- Bottom of a robot's equipment bay. It carries batteries and electronics and ties the frame together.
- Bay: 482.9 mm wide (x) between 3.04 mm side plates, 368.3 mm long (y) between two aluminium tubes. Datum: its middle.
- Side plates: each has three notches in its lower edge, 30.2 mm wide and 3.04 mm high, at y -110, 0 and 110.
- Battery brackets: M5 studs at x ±65, y ±69.5 and ±105.5.
- Fuse holder: M5 studs at x 82, y ±29.
- Power board: M3 standoffs, 4.2 mm shank, at (113, -89), (201, -89), (112, -52), (202, -52), (113, 19), (201, 19), (137, -63), (137, -11).
- Controller, cooled through the floor: M3 studs at x 115 and 185, y 68 and 122.
- Load: 5.4 kg of batteries, plus 223 N of payload through their brackets.
- Nothing may stand out below. Water must drain.
- 60 a year.

Batteries, power board and controller stand on this plate, so the main demand is twenty-two fixings in the right places with a flat underside. Studs and standoffs pressed in from below give that. Their holes are laser-cut with the outline: 5 mm for M5, 4.2 mm for the standoffs and 3 mm for M3.

The sheet is 3.04 mm 5052-H32. It is soft enough for pressed-in studs, welds to the tubes and draws heat from the controller.

The plate fills the bay at 482.9 x 368.3 mm. Three tabs on each side, 30 mm wide at 110 mm pitch, widen it to 489 mm. They pass through the side plates and end flush outside, so they set the height and position of those plates before welding.

A 6.6 mm drain hole sits 15 mm in from both edges at each corner, where water collects whichever way the robot leans.

The part in build123d (millimetres):

```python
"""Floor."""

from build123d import *

CLEAR = {3: 3.4, 5: 5.5, 6: 6.6, 8: 9.0}
WHEELBASE = 469.9
WIDTH = 489
CORNERS = {"front left": (-1, -1), "front right": (1, -1), "rear right": (1, 1), "rear left": (-1, 1)}
PLATE = 3.04
TUBE_W = 101.6
BAY_W, BAY_L = WIDTH - 2 * PLATE, WHEELBASE - TUBE_W
DRAIN_D, DRAINS = CLEAR[6], (BAY_W - 30, BAY_L - 30)  # in the floor's corners
TAB_W = 30
TAB_PITCH = 110
BRACKET_Y = 87.5  # the middle of each battery bracket
BRACKET_STUD_X = 65
BRACKET_STUD_Y = 18
BRACKET_STUDS = [(side * BRACKET_STUD_X, end * BRACKET_Y + k * BRACKET_STUD_Y) for end in (-1, 1) for side in (-1, 1) for k in (-1, 1)]
LINK_X = 82
LINK_EAR = 29
LINK_STUDS = [(LINK_X, end * LINK_EAR) for end in (-1, 1)]
BOARD_AT = (157, -35)
BOARD_HOLES = [*[(side * u, v) for side in (-1, 1) for u, v in ((44, -54), (45, -17), (44, 54))], (-20, -28), (-20, 24)]
STANDOFF_D = 4.2
CONTROLLER_AT = (150, 95)
CONTROLLER_HOLES = [(side * 35, end * 27) for side, end in CORNERS.values()]


def shifted(points, by):
    return [(x + by[0], y + by[1]) for x, y in points]


STANDOFFS, CONTROLLER_STUDS = shifted(BOARD_HOLES, BOARD_AT), shifted(CONTROLLER_HOLES, CONTROLLER_AT)
FLOOR_HOLES = {5: BRACKET_STUDS + LINK_STUDS, STANDOFF_D: STANDOFFS, 3: CONTROLLER_STUDS}

with BuildPart() as floor:
    with BuildSketch():
        Rectangle(BAY_W, BAY_L)
        with GridLocations(0, TAB_PITCH, 1, 3):
            Rectangle(WIDTH, TAB_W)
    extrude(amount=PLATE)
    for d, places in FLOOR_HOLES.items():
        with Locations(*places):
            Hole(d / 2)
    with GridLocations(*DRAINS, 2, 2):
        Hole(DRAIN_D / 2)

result = floor.part
```
